- Gives a small two-wheeled robot its grip on smooth indoor floors and tables.
- Datum: the tyre's mid-plane, z outboard.
- Rolling diameter: 65 mm, as the gearing is set for it.
- Rim: bed 49 mm across from z -9.8 to 11 mm, between flanges 52 mm across whose outer faces lie at z -11.6 and 12.8 mm. Two ribs on the bed, 1 mm high, leave a space 2.2 mm wide beside each flange.
- Room: fixed parts inboard at z -15 mm, and screw heads up to z -12.8 mm within 25.1 mm of the axis; outboard limit z 20 mm.
- Load: about 3.5 N in use, 50 N when someone leans on the robot's middle.
- Fitted by hand, without glue.
- 20,000 a year.

Grip under only a few newtons needs a soft tread, so the tyre is natural rubber, compression moulded. It is a shell 2.4 mm thick rather than a solid ring: lighter, and able to give under a small load.

The shell is open at the bore and ends in two beads, 2.2 mm wide, that fill the spaces beside the flanges. The bore is 47.9 mm on a 49 mm bed. That stretch of about 2% holds it without glue.

At 26 mm wide it stays 2 mm clear of the fixed parts inboard, and its 52 mm opening passes round the screw heads. The tread is crowned by 1.6 mm, so the middle touches first and the robot turns without dragging the tyre's edges.

Two rows of 20 teardrop grooves are 0.7 mm deep, which leaves 1.7 mm of rubber beneath them at the crown. Thirty notches cut each shoulder.

The model, in CadQuery:

```python
"""Tyre."""

import math
import cadquery as cq

WHEEL_D = 65
TYRE_W = 26
RIM_D, BED_D, RIM_IN, RIM_OUT, FLANGE_T = 52, 49, -11.6, 12.8, 1.5
FLANGE_LEAN = 0.3
BED_Z = (RIM_IN + FLANGE_T + FLANGE_LEAN, RIM_OUT - FLANGE_T - FLANGE_LEAN)
TYRE_STRETCH, TYRE_CROWN, TYRE_SHOULDER = 0.55, 1.6, 1.5  # the bore is 2 % under the bed
TYRE_WALL = 2.4
BEAD_W = 2.2
BEAD_Z = (BED_Z[0] + BEAD_W, BED_Z[1] - BEAD_W)
DROPS, DROP_ROW, DROP_W, DROP_L, DROP_TAIL, GROOVE_W, GROOVE_DEEP = 20, 5.3, 7.2, 11.4, 3.4, 1.3, 0.7
CENTRE_LINE, CENTRE_LINE_Z = 0.5, 0.5
NOTCHES, NOTCH_W, NOTCH_L, NOTCH_DEEP = 30, 1.4, 2.6, 2.3


def pair(x, y):
    """A place and its mirror image across the x axis."""
    return [(x, y), (x, -y)]


def polar(radius, degrees):
    return radius * math.cos(math.radians(degrees)), radius * math.sin(math.radians(degrees))


def teardrop(inset):
    """Head toward +x."""
    head, tail = DROP_W / 2 - inset, DROP_TAIL / 2 - inset
    a, b = (DROP_L - DROP_W) / 2, (DROP_TAIL - DROP_L) / 2
    angle = math.degrees(math.acos((tail - head) / (a - b)))
    (hx, hy), (tx, ty) = polar(head, angle), polar(tail, angle)
    return (
        cq.Workplane("XY")
        .moveTo(a + hx, -hy)
        .threePointArc((a + head, 0), (a + hx, hy))
        .lineTo(b + tx, ty)
        .threePointArc((b - tail, 0), (b + tx, -ty))
        .close()
        .val()
    )


def tyre_section(inset):
    """The tyre's cross-section, its tread lowered by inset."""
    side, seat, ledge = TYRE_W / 2, BED_D / 2 - TYRE_STRETCH, RIM_D / 2
    crown, shoulder = WHEEL_D / 2 - inset, WHEEL_D / 2 - TYRE_CROWN - inset
    roof, eaves = WHEEL_D / 2 - TYRE_WALL, (WHEEL_D / 2 - TYRE_CROWN / 2 - TYRE_WALL, side - TYRE_WALL)
    outline = (
        cq.Workplane("XY")
        .moveTo(shoulder, side)
        .lineTo(ledge, side)
        .lineTo(ledge, RIM_OUT - FLANGE_T)
        .lineTo(seat, BED_Z[1])
        .lineTo(seat, BEAD_Z[1])
        .lineTo(ledge, BEAD_Z[1])
        .lineTo(*eaves)
        .threePointArc((roof, 0), (eaves[0], -eaves[1]))
        .lineTo(ledge, BEAD_Z[0])
        .lineTo(seat, BEAD_Z[0])
        .lineTo(seat, BED_Z[0])
        .lineTo(ledge, RIM_IN + FLANGE_T)
        .lineTo(ledge, -side)
        .lineTo(shoulder, -side)
        .threePointArc((crown, 0), (shoulder, side))
        .close()
        .val()
    )
    return (
        cq.Sketch()
        .face(outline)
        .vertices(">>X[-2]")  # the eaves
        .fillet(TYRE_WALL / 3)
        .reset()
        .vertices(">X")  # the shoulders
        .fillet(TYRE_SHOULDER)
        .reset()
    )


def turned(degrees):
    return cq.Location((0, 0, 0), (0, 0, 1), degrees)


outer, repeats = WHEEL_D / 2, math.gcd(DROPS, NOTCHES)
arc = 360 / repeats

drops = (
    cq.Sketch()
    .push(pair(0, DROP_ROW))
    .face(teardrop(0))
    .face(teardrop(GROOVE_W), mode="s")
    .reset()
)
grooves = (
    cq.Workplane("YZ", origin=(outer - NOTCH_DEEP, 0, 0))
    .placeSketch(drops)
    .extrude(2 * NOTCH_DEEP)
)
notches = (
    cq.Workplane("YZ", origin=(outer - NOTCH_DEEP, 0, 0))
    .pushPoints(pair(0, TYRE_W / 2))
    .slot2D(2 * NOTCH_L, NOTCH_W, 90)
    .extrude(2 * NOTCH_DEEP)
)

# one repeat of the pattern
section = (
    tyre_section(0)
    .push(pair(outer, CENTRE_LINE_Z))  # two fine lines beside the centre rib
    .circle(CENTRE_LINE / 2, mode="s")
    .reset()
)
tread = cq.Workplane("XZ").placeSketch(section).revolve(arc, (0, 0, 0), (0, 1, 0))
for i in range(DROPS // repeats + 1):
    tread = tread.cut(grooves.rotate((0, 0, 0), (0, 0, 1), i * 360 / DROPS))
floor = cq.Workplane("XZ").placeSketch(tyre_section(GROOVE_DEEP)).revolve(arc, (0, 0, 0), (0, 1, 0))
tread = tread.union(floor)  # the grooves' floor
for i in range(NOTCHES // repeats):
    tread = tread.cut(notches.rotate((0, 0, 0), (0, 0, 1), (i + 0.5) * 360 / NOTCHES))

repeat = tread.val()
tyre = repeat.fuse(*[repeat.moved(turned(i * arc)) for i in range(1, repeats)]).clean()

result = cq.Workplane(obj=tyre)
```
